The cap closes a differential's carrier, holds the drive gear and forms one of the two bearing journals. Distances run outward from the carrier's joint face.

- Carrier: 72 mm bore, 144 mm flange, six M8 screws on a 126 mm circle. A lock pin's open hole lies in the joint face, 47 mm off the axis.
- Side gear inside: its 1 mm thrust washer, 58 mm across, runs at -4 mm. Its 39.92 mm hub reaches to +7 mm.
- Drive gear: 60 mm bore, from 10 to 40 mm, on the same screws.
- Ball bearing 40 x 68 x 15, from 73 to 88 mm. The other bearing's middle is at -102.5 mm.
- A 30 mm wheel shaft passes through.

The gear pushes sideways with up to 5.6 kN. All runs in oil. Make 240 a year.

One piece has to line up carrier, gear and bearing, so all its seats are turned on one axis. The steps from a 144 mm flange to a 40 mm journal would waste much bar; I sand cast it in ductile iron and turn it.

A 4 mm spigot of 71.96 mm centres it in the carrier. The 10 mm flange is clamped between carrier and gear by the six screws, so drive torque never passes along the neck. The same flange covers the lock pin's hole and keeps the pin in.

The gear sits on 59.96 mm, the neck is 48 and the journal 40. A 31 mm bore clears the shaft and leaves 4.5 mm of wall under the bearing. That bearing takes 5.6 x 127.5 / 183 = 3.9 kN. At the neck's root, 40.5 mm away, this gives 18 MPa. A 40 mm counterbore, 12 mm deep, carries the side gear's hub.

The part in build123d (millimetres):

```python
"""Carrier cap. z runs outward along the axis, and the carrier's joint face lies at z = -118."""

import math
from build123d import *

def sin(angle):
    return math.sin(math.radians(angle))


def cos(angle):
    return math.cos(math.radians(angle))


def circle_of(count, diameter, first=0, centre=(0, 0)):
    """Places evenly spaced on a pitch circle."""
    return [(centre[0] + diameter / 2 * cos(first + 360 * k / count), centre[1] + diameter / 2 * sin(first + 360 * k / count)) for k in range(count)]


def broken(*corners):
    """A turned outline, (radius, z) from corner to corner; a third figure chamfers that corner."""
    points = []
    for k, (r, z, *edge) in enumerate(corners):
        for other in (corners[k - 1], corners[(k + 1) % len(corners)]) if edge else ():
            way = Vector(other[0] - r, other[1] - z).normalized() * edge[0]
            points.append((r + way.X, z + way.Y))
        if not edge:
            points.append((r, z))
    return points


CLEARANCE = {3: 3.4, 4: 4.5, 5: 5.5, 6: 6.6, 8: 9, 10: 11, 12: 13}
SEAT = 0.005  # k5 on the radius of a bearing seat
RIGHT_FACE = -20
FINAL_X = -108
FINAL_W = 30
DIFF_X = -152
DIFF_HALF = 30
DIFF_BORE = 72
CARRIER_FLANGE = 144
CARRIER_PCD = 126
CARRIER_T = 10
CARRIER_NECK = 48
CARRIER_BORE = 31
GEAR_PILOT = 60
SIDE_HUB = 40
SIDE_HUB_L = 12
CARRIER_BOLTS = circle_of(6, CARRIER_PCD, 30)
CARRIER_JOINT = FINAL_X - CARRIER_T
SPIGOT_L = 10
RIGHT_JOURNAL = RIGHT_FACE - SPIGOT_L
CARRIER_CAP = broken((SIDE_HUB / 2, DIFF_X + DIFF_HALF, 0.5), (DIFF_BORE / 2 - 0.02, DIFF_X + DIFF_HALF, 0.5), (DIFF_BORE / 2 - 0.02, CARRIER_JOINT), (CARRIER_FLANGE / 2, CARRIER_JOINT, 0.5), (CARRIER_FLANGE / 2, FINAL_X, 0.5),
                     (GEAR_PILOT / 2 - 0.02, FINAL_X), (GEAR_PILOT / 2 - 0.02, FINAL_X + FINAL_W, 1), (CARRIER_NECK / 2, FINAL_X + FINAL_W, 2), (CARRIER_NECK / 2, RIGHT_JOURNAL - 15, 0.5), (20 + SEAT, RIGHT_JOURNAL - 15), (20 + SEAT, RIGHT_JOURNAL, 1),
                     (CARRIER_BORE / 2, RIGHT_JOURNAL, 0.5), (CARRIER_BORE / 2, DIFF_X + DIFF_HALF + SIDE_HUB_L), (SIDE_HUB / 2, DIFF_X + DIFF_HALF + SIDE_HUB_L))


def half_section(outline):
    with BuildSketch(Plane.XZ) as section:
        Polygon(*outline, align=None)
    return section.sketch


def boss(d, z0, z1, *spots, mode=Mode.ADD):
    with Locations(*[(x, y, (z0 + z1) / 2) for x, y in spots or [(0, 0)]]):
        Cylinder(d / 2, abs(z1 - z0), mode=mode)


def bore(d, z0, z1, *spots):
    boss(d, z0, z1, *spots, mode=Mode.SUBTRACT)


with BuildPart() as cap:
    revolve(half_section(CARRIER_CAP), Axis.Z)
    bore(CLEARANCE[8], CARRIER_JOINT, FINAL_X, *CARRIER_BOLTS)

result = cap.part
```
